Behind the mouth of a pool robot's jet nozzle, three hinged leaves must close against something when the pump sucks. The same piece has to aim the jet. Datum: the plane on which the leaves close, x across and y up from its centre.

- That plane already leans 9° downward from the nozzle's axis; the jet must leave 15° below the axis.
- The ASA nozzle has a bore of about Ø69 here, with a key 2.4 mm wide at the top that reaches in to a radius of 33.1. The piece is bonded in from behind, and also keeps the leaves' pins in their seats.
- Shut, the leaves cover x = ±22.3, from y = -21.3 up to a radius of 32.7. The two side leaves meet at x = 0, above the bottom leaf, which stands between them up to y = -1.2 with a gap of 0.6 mm round it.
- Three spring coils at the pins' ends stand 0.3 mm past the plane. Each spring's fixed leg lies level with the back of its coil and pushes on this piece.
- Flow 10 m³/h outward; suction 0.02 bar on the shut leaves.
- Free depth behind: 45 mm. Chlorinated water. 60,000 a year.

Bonding to an ASA nozzle settles the material: moulded ASA joins it with solvent cement. The piece is a plate 2.4 mm thick and Ø68.8, with a notch for the key.

Its port stays 1.5 mm inside the leaves' edges at the sides and the bottom, so their outer edges close on a lip all round. A 2.6 mm bar up the middle backs the joint between the two side leaves. The gap round the bottom leaf lies over the open port: some 40 mm of slit, 0.6 mm wide, is 24 mm². At 0.02 bar it leaks about 0.1 m³/h, 1% of the flow, which is accepted. Pockets 0.3 mm deep take the three spring coils, and must be no deeper, because their floors carry the springs' fixed legs.

The plane gives 9° of the 15°, so four louvres lean by the other 6°. They reach 14 mm back at a pitch of 12 mm, longer than the gaps between them, so that the water follows them. They are 1.6 mm thick to leave the port open, and a rib ties them together.

The mould opens along the louvres, which therefore need no slides. A small flat on the rim keeps the gate's scar off the nozzle's bore.

The model, in build123d:

```python
"""Valve seat. It is solvent-cemented behind the mouth, where it shuts the leaves' pins in and the leaves close on it. z runs along its louvres, which bend
the jet 15 degrees off the nozzle's axis: enough to slew the cleaner when the nozzle is turned, and too little to lift its tail"""

import math
from build123d import *

UP, DOWN = (0, 0, 1), (0, 0, -1)
MOUTH_T = 4
LEAF_R = 32.7
LEAF_EDGE = 3.7
HINGE_X = 26
HINGE_Y = -25
HINGE_Z = -2.7
SIDE_BARREL = 30
TONGUE_BARREL = 14
VALVE_SEAT_R = 34.4
VALVE_SEAT_T = 2.4
VALVE_SEAT_FLAT = 33.9
LOUVRE_LEAN, LOUVRE_PITCH, LOUVRE_T, LOUVRE_L, LOUVRES = 6, 12, 1.6, 16, 4
SPRING_WIRE = 0.3
SPRING_R = 1.45
SPRING_FOOT = 2.2
SPRING_ROOM = 2.9


def slope(degrees):
    return math.tan(math.radians(degrees))


def facing(at, way):
    """A plane whose first axis is x, or y if it faces along x."""
    return Plane(at, x_dir=(0, 1, 0) if abs(way[0]) > 0.99 else (1, 0, 0), z_dir=way)


def rib(at, way, width, depth, length, draft=0.5, radius=0):
    """A rib, pad or pocket of width x depth at its foot, which narrows along way by the draft."""
    with BuildPart() as block:
        with BuildSketch(facing(at, way)):
            RectangleRounded(width, depth, radius) if radius else Rectangle(width, depth)
        extrude(amount=length, taper=draft)
    return block.part


def hinge_places():
    """The hinges of the right leaf, the left leaf and the tongue in the mouth: x points outboard, y along the pin."""
    return [(Pos(HINGE_X, 0, 0), SIDE_BARREL), (Pos(-HINGE_X, 0, 0) * Rot(0, 0, 180), SIDE_BARREL), (Pos(0, HINGE_Y, 0) * Rot(0, 0, -90), TONGUE_BARREL)]


def spring_pockets(grow):
    """Room for the three springs, each on the pin at one end of its hinge."""
    with BuildSketch() as pockets:
        for place, length in hinge_places():
            with Locations(place * Pos(0, -(length + SPRING_ROOM) / 2)):
                Rectangle(2 * SPRING_FOOT + 1 + grow, SPRING_ROOM + grow)
    return pockets.sketch


face, deep = Plane(Rot(-LOUVRE_LEAN, 0, 0)), VALVE_SEAT_T / math.cos(math.radians(LOUVRE_LEAN))
sill, half = HINGE_Y + LEAF_EDGE + 1.5, HINGE_X - LEAF_EDGE - 1.5
with BuildPart() as seat:
    with BuildSketch(face):
        with Locations((0, -1)):
            Circle(VALVE_SEAT_R)
        with Locations((VALVE_SEAT_FLAT, 0)):  # a flat keeps the gate's scar off the nozzle's bore
            Rectangle(2, 20, align=(Align.MIN, Align.CENTER), mode=Mode.SUBTRACT)
        with BuildSketch(mode=Mode.SUBTRACT) as ports:
            Circle(LEAF_R - 2.4)
            with Locations((0, sill)):
                Rectangle(2 * half, LEAF_R - 4 - sill, align=(Align.CENTER, Align.MIN), mode=Mode.INTERSECT)
            Rectangle(2.6, 80, mode=Mode.SUBTRACT)
            fillet(ports.vertices().group_by(Axis.Y)[-1], 1.5)
        with Locations((0, VALVE_SEAT_R + 0.6)):
            Rectangle(2.9, 6.4, mode=Mode.SUBTRACT)
    extrude(amount=deep, dir=DOWN)
    with BuildPart():
        first = (face.location * Pos(0, sill - LOUVRE_T / 2 + 0.2)).position.Y
        for y in (first + k * LOUVRE_PITCH for k in range(LOUVRES)):
            add(rib((0, y, 1 - y * slope(LOUVRE_LEAN)), DOWN, 2 * half + 1.6, LOUVRE_T, LOUVRE_L, 0.6))
        add(rib((0, first + (LOUVRES - 1) * LOUVRE_PITCH / 2, 8), DOWN, 2.2, (LOUVRES - 1) * LOUVRE_PITCH + 0.6, 30, 0.6))
        split(bisect_by=face, keep=Keep.BOTTOM)
        split(bisect_by=face.offset(2 - LOUVRE_L), keep=Keep.TOP)
    with BuildSketch(face.offset(HINGE_Z + MOUTH_T - SPRING_R - SPRING_WIRE / 2)):
        add(spring_pockets(0.2))
    extrude(amount=1, dir=UP, mode=Mode.SUBTRACT)

result = seat.part
```
